- Hangs a plough's belly fairing from a rib under the main beam. Two share one pin, one on each side of the rib.
- Datum: the pin's axis, at the rib's middle plane.
- Pin: 69 diameter. Its head and collar allow 53 to each side of the middle plane.
- Rib with its bosses: 25 to each side.
- Fairing top: flat, 215 below the axis, with a lengthwise stiffener under it.
- Beam underside: 75 above the axis.
- A hollow section crosses ahead; its lower rear corner is 155 ahead of the axis and 75 below.
- Load: on the stern roller, the plough's whole weight may come up through the pair, 172 kN each.
- Sea water. Four a year.

There are 28 mm between the rib's boss and the pin's limit. A 25 mm plate fits with 3 mm of play, and carries 172 kN / (70 × 25 mm) = 98 MPa in bearing. S355 is enough.

The eye's radius is 65 mm, which clears the beam by 10. Beside the hole this leaves 60 × 25 mm, or 115 MPa if the load ever pulls.

The foot is 400 mm long, to spread the load along the stiffener under the fairing's top. A rectangle of that length would run into the hollow section ahead. The flanks therefore run straight from the ends of the foot to the eye, and pass the section's corner about 31 mm away.

The plate is profile-cut and welded to the fairing. The 70 mm hole is bored after welding, in line with the other side's, so that one pin enters both.

CAD program (build123d, mm):

```python
"""Fairing hanger, drawn flat: x runs aft and y up, with the pin's axis at (3130, 1375). z = 0 is the plate's own middle plane, 40.5 from the rib's."""

import math
from build123d import *

def sin(angle):
    return math.sin(math.radians(angle))


def cos(angle):
    return math.cos(math.radians(angle))


def row(first, pitch, count):
    return [first + k * pitch for k in range(count)]


THICK = 25
HIGH_BOTTOM = 1450
POCKET_YS = (2850, 4340)
POCKET_W = 250
POCKET_H = 150
RIB_Y0 = POCKET_YS[0] + POCKET_W / 2
RIB_Z = HIGH_BOTTOM - POCKET_H / 2
RIB_HOLES = row(RIB_Y0 + 155, 155, 7)
HINGE_PIN = 70
FAIRING_Z = 1160
HANGER_W = 400
HANGER_R = 65


def turned(point, about, angle):
    u, v = point[0] - about[0], point[1] - about[1]
    return about[0] + u * cos(angle) - v * sin(angle), about[1] + u * sin(angle) + v * cos(angle)


def outline(*points, mode=Mode.ADD):
    Polygon(*points, align=None, mode=mode)


def disc(d, point=(0, 0)):
    with Locations(point):
        Circle(d / 2)


def holes(d, *points):
    with Locations(*points):
        Circle(d / 2, mode=Mode.SUBTRACT)


def lug(centre, r, *feet):
    """A round end whose flanks run tangent to the first and the last of its feet."""
    disc(2 * r, centre)
    tangents = []
    for foot, way in ((feet[-1], 1), (feet[0], -1)):
        far = math.dist(foot, centre)
        tangents.append(turned([c + (f - c) * r / far for c, f in zip(centre, foot)], centre, way * math.degrees(math.acos(r / far))))
    outline(*feet, *tangents)


with BuildPart() as part:
    with BuildSketch():
        lug((RIB_HOLES[0], RIB_Z), HANGER_R, (RIB_HOLES[0] - HANGER_W / 2, FAIRING_Z), (RIB_HOLES[0] + HANGER_W / 2, FAIRING_Z))
        holes(HINGE_PIN, (RIB_HOLES[0], RIB_Z))
    extrude(amount=THICK / 2, both=True)

result = part.part
```
